- Job: the rear half of the cover round the left leg of a ride-on robot. It hides a steel tube and carries no rider.
- Datum: x outward and y rearward from the tube's axis; z up from the deck.
- Tube: 20 mm square. It takes 4.2 mm tapping screws in its rear face at x = 0, z = 135 and 293.
- Front half: meets this one at y = 0. Its 8.4 mm screw bosses end at (x, y, z) = (±40, −26, 75), (−24, −58, 275) and (24, −62, 311).
- At the foot, brackets reach 12 mm either side of the axis and 26 mm behind it, up to z = 80. Their bolts, at z = 15 and 70, reach up to 24 mm sideways. A 5 mm cable comes up at x = −18, y = 20, runs on at x = −13, y = 15, clear of the tube's screws, and leaves at the top behind the tube.
- Above the leg, the pelvis cover begins at z = 358. On the inner side it hangs down to z = 300, as near as x = −48 beside the thigh. The rider's feet begin at y = 170.
- Knocks from shoes; dry use, indoors and on patios.
- Screws must not show from the front.
- 20,000 a year.

The cover takes kicks, not weight, so a 2 mm ABS shell is enough. At 20,000 a year it is injection moulded. Everything lies along y with draft, so a plain two-plate mould makes it.

All screws enter from behind. Two wells end on the tube's rear face with 2.5 mm floors and fix this half first. Four longer wells run forward past the parting to the front half's bosses. They bring the screw heads so deep that a 13 mm screw does for every place. Each ends in a shallow socket that centres the boss. The wells are 10 mm wide inside, for 8 mm heads.

The rim is notched at both ends. The lower notch is 44 mm wide and 28 mm deep, for brackets and cable. The upper one is 21.2 mm wide and 18.3 mm deep, so the cable can leave behind the tube.

The part in CadQuery (millimetres):

```python
"""Left leg rear. Here the tube's axis is at x = 0, y = 20 and the deck at z = 125: take 20 from y and 125 from z for the brief's datum."""

import math
import cadquery as cq

SIDES = (1, -1)
DRAFT = 1
WALL = 2
EDGE_BREAK = 1


def both(*corners):
    """Corners, and their mirror images across x = 0."""
    return [(side * c[0], *c[1:]) for side in SIDES for c in corners if c[0] or side > 0]


def twin(block):
    """A block, and its mirror image across x = 0."""
    return [block, [(-c[0], *c[1:]) for c in block]]


def level(z, *plan):
    return [(x, y, z) for x, y in plan]


def oblong(u0, u1, v0, v1):
    return [(u0, v0), (u1, v0), (u1, v1), (u0, v1)]


SPLIT_Y = 20
LEG_BLOCKS = [
    both(*level(127, (31, -38), (54, -6), (54, 62), (30, 82)), *level(185, (32, -41), (56, -8), (56, 63), (31, 83))),  # ankle
    both(*level(170, (34, -44), (58, -9), (58, 64), (33, 86)), (35, -57, 278), (61, -14, 268), (61, 80, 284), (38, 98, 280),
         (58, -8, 300), (30, -36, 322), (42, -14, 340), (46, 30, 346), (30, 66, 326)),  # shin
    *twin([(66, 12, 262), (66, 12, 205), (66, 52, 262), (66, 52, 205), (40, -8, 280), (40, -8, 186), (40, 66, 280), (40, 66, 186), (57, -4, 274), (57, -4, 192)]),  # calf pods
    both(*level(290, (20, -50), (31, -38), (31, 42)), *level(385, (22, -58), (34, -44), (34, 44))),  # knee
    [*level(376, (-31, -72), (18, -72), (-46, -52), (-46, 30), (-30, 50), (18, 50)), *level(450, (-31, -72), (18, -72), (-45, -52), (-45, 30), (-30, 50), (18, 50)),
     *level(459, (-28, -60), (16, -60), (-39, -48), (-39, 28), (16, 44)), *level(345, (-24, -52), (14, -52), (-40, -36), (-40, 28), (14, 44))],  # thigh
    [*level(373, (9, -75), (35, -75), (54, -46), (54, 20), (34, 50), (9, 50)), *level(453, (9, -76), (35, -76), (54, -47), (54, 20), (34, 51), (9, 51)),
     *level(476, (12, -50), (33, -50), (45, -34), (45, 20), (30, 44), (12, 44)), *level(346, (12, -50), (32, -50), (44, -36), (44, 20), (30, 42), (12, 42))],  # thigh armour
    both(*level(430, (6, -48), (26, -32), (26, 41)), *level(481, (6, -47), (25, -31), (25, 40))),  # hip joint
    [*level(367, (-47, -26), (-47, 26), (-36, -30), (-36, 26)), *level(358, (-45.5, -26), (-45.5, 26), (-36, -30), (-36, 26))],  # tab on the inner thigh
]
CLEAR, BOSS, WELL = 4.5, 8.4, 10  # pan-head tapping screws
BOSS_DRAFT, WELL_WALL, WELL_FLOOR, SPIGOT = 0.5, 1.8, 2.5, 1.5
TUBE = 20
TUBE_BACK = SPLIT_Y + TUBE / 2
LEG_JOINTS = [((-40, 200), -6), ((40, 200), -6), ((-24, 400), -38), ((24, 436), -42)]
LEG_MOUNTS = [((0, 260), TUBE_BACK), ((0, 418), TUBE_BACK)]


def dot(a, b):
    return a[0] * b[0] + a[1] * b[1] + a[2] * b[2]


def rim_of(points):
    """The convex outline round points in a plane, anticlockwise."""
    def chain(run):
        kept = []
        for p in run:
            while len(kept) > 1 and (kept[-1][0] - kept[-2][0]) * (p[1] - kept[-2][1]) - (kept[-1][1] - kept[-2][1]) * (p[0] - kept[-2][0]) < 1e-6:
                kept.pop()
            kept.append(p)
        return kept[:-1]
    return chain(sorted(set(points))) + chain(sorted(set(points), reverse=True))


def clipped(polygon, normal, limit):
    """What is left of a polygon behind a plane."""
    heights = [dot(p, normal) - limit for p in polygon]
    kept = []
    for k, (p, h) in enumerate(zip(polygon, heights)):
        q, g = polygon[k - 1], heights[k - 1]
        if h * g < 0 and min(abs(h), abs(g)) > 1e-7:
            kept.append(tuple(a + (b - a) * g / (g - h) for a, b in zip(q, p)))
        if h <= 1e-7:
            kept.append(p)
    return kept


def sheet(normal, distance, size=3000):
    plane = cq.Plane(cq.Vector(normal) * distance, None, normal)
    return [plane.toWorldCoords((u, v, 0)).toTuple() for u, v in oblong(-size, size, -size, size)]


def trimmed(planes):
    """The solid that lies behind all planes (normal, distance); None if nothing does."""
    faces = []
    for plane in planes:
        polygon = sheet(*plane)
        for other in planes:
            if other is not plane and polygon:
                polygon = clipped(polygon, *other)
        polygon = [p for k, p in enumerate(polygon) if math.dist(p, polygon[k - 1]) > 1e-5]
        if len(polygon) > 2:
            faces.append(cq.Face.makeFromWires(cq.Wire.makePolygon([cq.Vector(p) for p in polygon], close=True)))
    return cq.Solid.makeSolid(cq.Shell.makeShell(faces)) if len(faces) > 3 else None


def fused(solids):
    return cq.Workplane(obj=solids[0].fuse(*solids[1:]).clean())


def hull_planes(points):
    """The planes (normal, distance) of the convex hull round points, where they face the rear."""
    planes = []
    vectors = [cq.Vector(p) for p in points]
    for i, a in enumerate(vectors):
        for j in range(i):
            for k in range(j):
                normal = (vectors[j] - a).cross(vectors[k] - a)
                if normal.Length < 1e-3:
                    continue
                n = normal.normalized().toTuple()
                if n[1] < 0:
                    n = tuple(-c for c in n)
                distance = dot(n, points[i])
                if n[1] > 0 and all(dot(n, p) < distance + 1e-6 for p in points):
                    if not any(dot(n, m) > 1 - 1e-9 for m, _ in planes):
                        planes.append((n, distance))
    return planes


def facets(corners):
    """The planes of one block behind the parting, run out to it with draft and with its edges broken."""
    depths = [y - SPLIT_Y for _, y, _ in corners]
    flat = [(x, z) for x, _, z in corners]
    outline = rim_of(flat)
    rim = sheet((0, 0, 1), 0)
    for (u0, v0), (u1, v1) in zip(outline, outline[1:] + outline[:1]):
        run = math.hypot(u1 - u0, v1 - v0)
        out = ((v1 - v0) / run, (u0 - u1) / run, 0)
        rim = clipped(rim, out, max(dot((*p, 0), out) + abs(h) * math.tan(math.radians(DRAFT)) for p, h in zip(flat, depths)))
    points = [c for c, h in zip(corners, depths) if h > 0] + [(u, SPLIT_Y, v) for u, v, _ in rim]
    planes = hull_planes(points)
    touching = [{p for p in points if abs(dot(p, n) - d) < 1e-4} for n, d in planes]
    breaks = []
    for i, (a, _) in enumerate(planes):
        for j in range(i):
            b = planes[j][0]
            shared = touching[i] & touching[j]
            if len(shared) > 1 and dot(a, b) < math.cos(math.radians(25)):
                normal = (cq.Vector(a) + cq.Vector(b)).normalized().toTuple()
                breaks.append((normal, dot(normal, min(shared)) - EDGE_BREAK * math.sqrt(1 - dot(a, b))))
    return planes + breaks


def inset(planes, wall, past=0):
    """A block moved in by a wall, and closed at the parting or past it."""
    return trimmed([(n, d - wall) for n, d in planes] + [((0, -1, 0), past - SPLIT_Y)])


def peg(spot, start, end, d, taper=0):
    """A round of diameter d at start, run along y to end and widening by taper degrees."""
    origin = cq.Vector(spot[0], start, spot[1])
    ahead = cq.Vector(0, 1 if end > start else -1, 0)
    length = abs(end - start)
    if not taper:
        return cq.Solid.makeCylinder(d / 2, length, origin, ahead)
    return cq.Solid.makeCone(d / 2, d / 2 + length * math.tan(math.radians(taper)), length, origin, ahead)


def notch(u0, u1, v0, v1, depth):
    """What a notch takes out of the rim of a shell."""
    return (
        cq.Workplane("ZX", origin=((u0 + u1) / 2, SPLIT_Y - 1, (v0 + v1) / 2))
        .rect(v1 - v0, u1 - u0)
        .extrude(depth + 1, taper=DRAFT)
    )


MAST_WAY = (22, 28)  # half width, depth behind: the opening for a leg tube, its cheeks and the loom


def make_left_leg_rear():
    masses = [facets(block) for block in LEG_BLOCKS]
    skin = fused([inset(planes, 0) for planes in masses])

    # The hollow inside the skin; it is open at the parting. Ridges too narrow to core out stay in the wall.
    room = fused([inset(planes, WALL, 1) for planes in masses if inset(planes, WALL + 0.9)])

    # Tubes that take a screw's head down to where the pieces meet; at joints a spigot centres the other half's boss.
    ends = LEG_MOUNTS + [(spot, meet - SPIGOT) for spot, meet in LEG_JOINTS]
    air = (
        cq.Workplane("XY")
        .box(800, 400, 1000, centered=(True, False, True))
        .translate((0, SPLIT_Y + 0.2, 300))
        .cut(skin)
    )
    wells = fused([peg(spot, end, end + 200, WELL + 2 * WELL_WALL, BOSS_DRAFT) for spot, end in ends]).cut(air)
    part = skin.cut(room).union(wells)

    for spot, meet in LEG_MOUNTS + LEG_JOINTS:
        part = part.cut(peg(spot, meet + WELL_FLOOR, meet + 200, WELL, BOSS_DRAFT))
        part = part.cut(peg(spot, meet - 3, meet + 3, CLEAR))
    for spot, meet in LEG_JOINTS:
        part = part.cut(peg(spot, meet, meet - 2 * SPIGOT, BOSS + 0.3, 10))

    part = part.cut(notch(-MAST_WAY[0], MAST_WAY[0], 120, 134, MAST_WAY[1]))
    return part.cut(notch(-10.6, 10.6, 474, 490, 18.3))  # tube and loom


result = make_left_leg_rear()
```
